Join the two sloping panels of a drone's inverted V-tail at the top. Both have a symmetrical NACA four-digit section, 197 mm in chord and 11.5% thick, to which each side adds 1.2 mm times the square root of the share of the chord. That makes it 24 mm at its thickest and 2.4 mm at the trailing edge. Both have 0.8 mm skins and slope down at 31.5°. The level part between the two corners is 208 mm wide, and each panel begins 8.7 mm down the slope from its corner. In each panel a 12 mm spar tube lies 40 mm behind the leading edge and ends 1 mm inside the skin's edge; round it, the first 22 mm of each panel is free for the joining part. A stub aerial with a 6 mm root stands on top, on the centre line, 80 mm behind the leading edge, and its 2.5 mm coax arrives through one panel. Air loads bring about 5 N m of bending from each panel. 100 a year.

The shape is a hollow aerofoil with two mitred corners and a plug at each end, inside and out. At 100 a year, printing it in PA12 avoids any tool and any seam.

The outside continues the panels' section through both corners, so the surfaces run flush. The wall is 1.2 mm, and a web of the same thickness stands inside along the line of the spars, tying the upper and lower walls.

At each end a 22 mm spigot fits inside the panel's skin with 0.2 mm for glue. It has a 12.2 mm seat for the spar tube, so the bending passes from tube to part and not through the thin skin alone.

Two pockets in each spigot, one on each side of the spar, open into the hollow. They save mass, let loose powder out and pass the coax. A 6.2 mm hole in the upper wall takes the aerial's root.

CAD program (CadQuery, mm):

```python
"""Tail top."""

import math
import cadquery as cq

BOND = 0.2  # glue line
EDGE = 1.2  # half the thickness of a trailing edge
BOOM_Y = 548
TAIL_CHORD, TAIL_FOIL = 197, (0.115, 0)
TAIL_SKIN = 0.8
TAIL_SLOPE, TAIL_TOP_HALF = 31.5, 104
PANEL_MIDDLE, PANEL_HALF, RUDDERVATOR_HALF = 267, 245, 223  # along the slope: from the tail boom's axis to the panel's middle, half the panel's length, and half its control surface's
TAIL_SPAR = (40, 12, 10)
PRINT_WALL = 1.2
TAIL_STUB = (80, 8, 17)


def tan(angle):
    return math.tan(math.radians(angle))


def closed(curve):
    """A wire from a curve and the line that leads from its end back to its start."""
    return cq.Wire.assembleEdges([curve, cq.Edge.makeLine(curve.endPoint(), curve.startPoint())])


def spline(points):
    return cq.Edge.makeSpline([cq.Vector(*p) for p in points], parameters=list(range(len(points))))


class Foil:
    """One aerofoil section. side is 1 above the chord and -1 below it; heights count away from the chord."""

    def __init__(self, nose, chord, shape):
        self.nose, self.chord, self.shape = nose, chord, shape
        self.tail = nose + chord

    def height(self, x, side):
        s, (thick, camber) = max((x - self.nose) / self.chord, 0), self.shape
        half = 5 * thick * (0.2969 * math.sqrt(s) - 0.126 * s - 0.3516 * s**2 + 0.2843 * s**3 - 0.1036 * s**4)  # NACA four-digit
        mean = camber * ((0.8 * s - s * s) / 0.16 if s < 0.4 else (0.2 + 0.8 * s - s * s) / 0.36)
        return self.chord * (half + side * mean) + EDGE * math.sqrt(s)

    def under(self, t, side, wall):
        """The point that lies wall under the surface; t runs from 0 at the nose to 1 at the tail."""
        x, x2 = (self.nose + self.chord * v * v for v in (t, t + 1e-5))
        dx, dz = x2 - x, self.height(x2, side) - self.height(x, side)
        length = math.hypot(dx, dz)
        return x + wall * dz / length, self.height(x, side) - wall * dx / length

    def points(self, side, wall, end, count):
        first = next(k / 200 for k in range(200) if self.under((k + 1) / 200, side, wall)[1] > 0)
        last = math.sqrt((end - self.nose) / self.chord)
        return [self.under(first + (last - first) * k / count, side, wall) for k in range(count + 1)]

    def whole(self, wall=0, end=None, y=0, lean=0):
        """The whole outline; with a wall it ends square where it has become thin. lean shears it for a mitre."""
        end = end or next(x for x in range(round(self.tail), 0, -1) if self.height(x, 1) + self.height(x, -1) > 2 * wall + 2.3)
        upper, lower = ([(x, side * z) for x, z in self.points(side, wall, end, 14)] for side in (1, -1))
        return closed(spline([(x, y + lean * z, z) for x, z in upper[:0:-1] + lower]))


TAIL = Foil(0, TAIL_CHORD, TAIL_FOIL)
SPIGOT = PANEL_HALF - RUDDERVATOR_HALF
SPIGOT_POCKETS = ((9, TAIL_SPAR[0] - 9), (TAIL_SPAR[0] + 9, 150))  # from x to x, each side of the spar's seat


def tail_plug(wall, y0, y1, x0=None, x1=None):
    """A length of the tail's section, wall under its surface."""
    face = cq.Face.makeFromWires(TAIL.whole(wall, end=x1, y=y0))
    plug = cq.Solid.extrudeLinear(face, cq.Vector(0, y1 - y0, 0))
    return plug.intersect(cq.Solid.makeBox(300, 2000, 60, cq.Vector(x0, -1000, -30))) if x0 else plug


def spar_seat(y0, y1):
    return cq.Solid.makeCylinder(TAIL_SPAR[1] / 2 + 0.1, y1 - y0, cq.Vector(TAIL_SPAR[0], y0, 0), cq.Vector(0, 1, 0))


slope_at = cq.Location(
    (0, BOOM_Y, -(BOOM_Y - TAIL_TOP_HALF) * tan(TAIL_SLOPE)), (-TAIL_SLOPE, 0, 0)
) * cq.Location((0, -PANEL_MIDDLE, 0))
seam = -PANEL_HALF - BOND


def half(wall, y):
    wires = [TAIL.whole(wall), TAIL.whole(wall, y=TAIL_TOP_HALF, lean=tan(TAIL_SLOPE / 2)), TAIL.whole(wall, y=y).moved(slope_at)]
    return cq.Solid.makeLoft(wires, True)


web = cq.Solid.makeBox(PRINT_WALL, 400, 100, cq.Vector(TAIL_SPAR[0], -100, -50))

top = (
    cq.Workplane(obj=half(0, seam))
    .union(tail_plug(TAIL_SKIN + BOND, seam, seam + SPIGOT).moved(slope_at))
    .cut(half(PRINT_WALL, seam - 2).cut(web))
)
for x0, x1 in SPIGOT_POCKETS:
    top = top.cut(tail_plug(2.5, seam - 3, seam + SPIGOT + 1, x0, x1).moved(slope_at))
top = top.cut(spar_seat(seam + 1, seam + SPIGOT + 1).moved(slope_at))
top = top.mirror("XZ", union=True)

stub_hole = cq.Workplane("XY").center(TAIL_STUB[0], 0).circle(TAIL_STUB[1] / 2 - 0.9).extrude(20)

result = top.cut(stub_hole)
```
